A motor's speed controller rides on top of each arm tube of a spraying drone, four an aircraft and 4,000 a year. You design the lower half of its case. Measure from the tube's axis at the middle of the case's clamp; plus is toward the rotor.

The tube is 50 mm thick. The clamp's flanges are 4.5 mm above the axis and take 3.9 mm tapping screws from below at ±17 mm, 33 mm to each side; its bands round the tube reach 27.6 mm up. A finned heat sink 76 mm wide closes the case from above, 42 mm up, with 2.9 mm screws at -62 and +75, 31 mm to each side. A clear cap closes the end from -88 to -69.

The board is potted and hangs from the sink, and its lowest parts are 30.5 mm up. Leads enter through a 20 mm grommet at +50; three phase leads leave at the rotor's end, +82. Board and sink weigh about 0.4 kg. Spray, heat and vibration are constant.

What is wanted is a shallow box with posts both ways, 4,000 times a year: an injection moulding. PA6-GF30 holds tapping screws and stays stiff beside a hot sink.

The tray is 170 x 76 mm with 2 mm walls. Its floor is 28 mm up, 3 mm clear of the tube and 0.4 mm clear of the clamp's bands, and its inside is 30 mm up, just under the board's parts. Four posts stand inside for the heat sink's screws. Four more reach down from the floor past the tube to the clamp's flanges, so the clamp's screws run straight into them and no separate bracket is needed.

The floor has the grommet's hole, and the rotor end a 20 mm wide notch, open at the rim, so that the phase leads are laid in and not threaded. Walls lean by 1.5 degrees for the mould. Three low ribs run up each side, and one of the two middle ones takes the gate.

Spray gets in round the phase leads. Without a drain it would stand 1.5 mm deep, above the board's lowest parts, before it ran over the grommet's lip into the arm's tube. So the floor has four 5 mm holes, at -80 and +66, 31 mm to each side, and one lies near the lowest corner whichever way the arm leans.

CAD program (FreeCAD, mm):

```python
"""Controller tray. x is measured from the rotor's axis, so the middle of the clamp, the brief's datum, lies at -200; z runs up from the tube's axis."""

import math
import FreeCAD as App
import Part
from FreeCAD import Vector

ESC_X = (-288, -118)
ESC_W = 76
ESC_Z = (28, 42)
ESC_WALL = 2
ESC_LID_SCREWS = ((-262, -125), 31)
ESC_GROMMET = -150
ESC_RIBS = (-270, -200, -130), (6, 0.8)  # up each side of the tray: along; width, height
ESC_DRAINS = (-280, -134), 31, 5  # in the floor, one near each corner: along; to each side, diameter
CLAMP_AT = -200
CLAMP_SCREWS = (17, 33)
CLAMP_FLANGE = (39, 0.5, 4.5)


def corners(x, y):
    return [(x, y), (-x, y), (-x, -y), (x, -y)]


def outline(x, y, z, radius=0):
    """A rectangle at a height, its corners rounded."""
    (x0, x1), (y0, y1) = sorted(x), sorted(y)
    if not radius:
        return Part.makePolygon([Vector(x0, y0, z), Vector(x1, y0, z), Vector(x1, y1, z), Vector(x0, y1, z), Vector(x0, y0, z)])
    centres = [
        (x1 - radius, y0 + radius, 270),
        (x1 - radius, y1 - radius, 0),
        (x0 + radius, y1 - radius, 90),
        (x0 + radius, y0 + radius, 180),
    ]
    arcs = [Part.makeCircle(radius, Vector(cx, cy, z), Vector(0, 0, 1), a, a + 90) for cx, cy, a in centres]
    edges = []
    for arc, following in zip(arcs, arcs[1:] + arcs[:1]):
        edges += [arc, Part.makeLine(arc.Vertexes[-1].Point, following.Vertexes[0].Point)]
    return Part.Wire(edges)


def rod(start, end, d, end_d):
    start, end = Vector(*start), Vector(*end)
    return Part.makeCone(d / 2, end_d / 2, (end - start).Length, start, end - start)


def tapered(x, y, radius, depth, draft=1.0):
    """A prism on a rounded rectangle that goes down from the rim and narrows by its draft."""
    inset = depth * math.tan(math.radians(draft))
    (x0, x1), (y0, y1) = sorted(x), sorted(y)
    top = outline(x, y, ESC_Z[1], radius)
    bottom = outline((x0 + inset, x1 - inset), (y0 + inset, y1 - inset), ESC_Z[1] - depth, radius - inset if radius else 0)
    return Part.makeLoft([top, bottom], True, True)


ESC_LID_AT = [(x, s * ESC_LID_SCREWS[1]) for x in ESC_LID_SCREWS[0] for s in (1, -1)]
CLAMP_AT_SCREWS = [(CLAMP_AT + x, y) for x, y in corners(*CLAMP_SCREWS)]


def case_form(x, depth, inset=0):
    """The tray from its rim down; inset: the room inside a wall of that thickness."""
    half = ESC_W / 2 - inset
    form = tapered((x[0] + inset, x[1] - inset), (-half, half), 5 - inset, depth - inset, 1.5)
    if not inset:
        return form
    floor = ESC_Z[1] - depth + inset
    return form.makeFillet(ESC_WALL / 2, [e for e in form.Edges if abs(e.CenterOfMass.z - floor) < 0.01])


def tray_openings():
    """For the grommet, for the phase leads, and to drain the spray that gets in round them."""
    along, across, d = ESC_DRAINS
    drains = [rod((x, s * across, ESC_Z[0]), (x, s * across, ESC_Z[0] + 4), d, d + 0.2) for x in along for s in (1, -1)]
    return [
        rod((ESC_GROMMET, 0, ESC_Z[0]), (ESC_GROMMET, 0, ESC_Z[0] + 4), 20, 20.3),
        tapered((ESC_X[1] - 4, ESC_X[1] + 4), (-10, 10), 1, 8, 3),
        *drains,
    ]


tray = case_form(ESC_X, ESC_Z[1] - ESC_Z[0])
places, (wide, proud) = ESC_RIBS
ribs = [
    tapered((x - wide / 2, x + wide / 2), (s * (ESC_W / 2 - 1.5), s * (ESC_W / 2 + proud)), 0, ESC_Z[1] - ESC_Z[0] - 2, 1.5)
    for x in places
    for s in (1, -1)
]
tray = tray.multiFuse(ribs).removeSplitter()
tray = tray.cut(case_form(ESC_X, ESC_Z[1] - ESC_Z[0], ESC_WALL))

bosses = [rod((x, y, ESC_Z[0] + 1), (x, y, ESC_Z[1]), 6.4, 6) for x, y in ESC_LID_AT]
bosses += [rod((x, y, ESC_Z[0] + 1), (x, y, CLAMP_FLANGE[2]), 8.4, 7.6) for x, y in CLAMP_AT_SCREWS]
tray = tray.multiFuse(bosses).removeSplitter()

holes = [rod((x, y, ESC_Z[1]), (x, y, ESC_Z[0] + ESC_WALL), 2.4, 2.2) for x, y in ESC_LID_AT]
holes += [rod((x, y, CLAMP_FLANGE[2]), (x, y, ESC_Z[0]), 3.4, 3) for x, y in CLAMP_AT_SCREWS]
for tool in holes + tray_openings():
    tray = tray.cut(tool)

result = tray.removeSplitter()
Part.show(result)
```
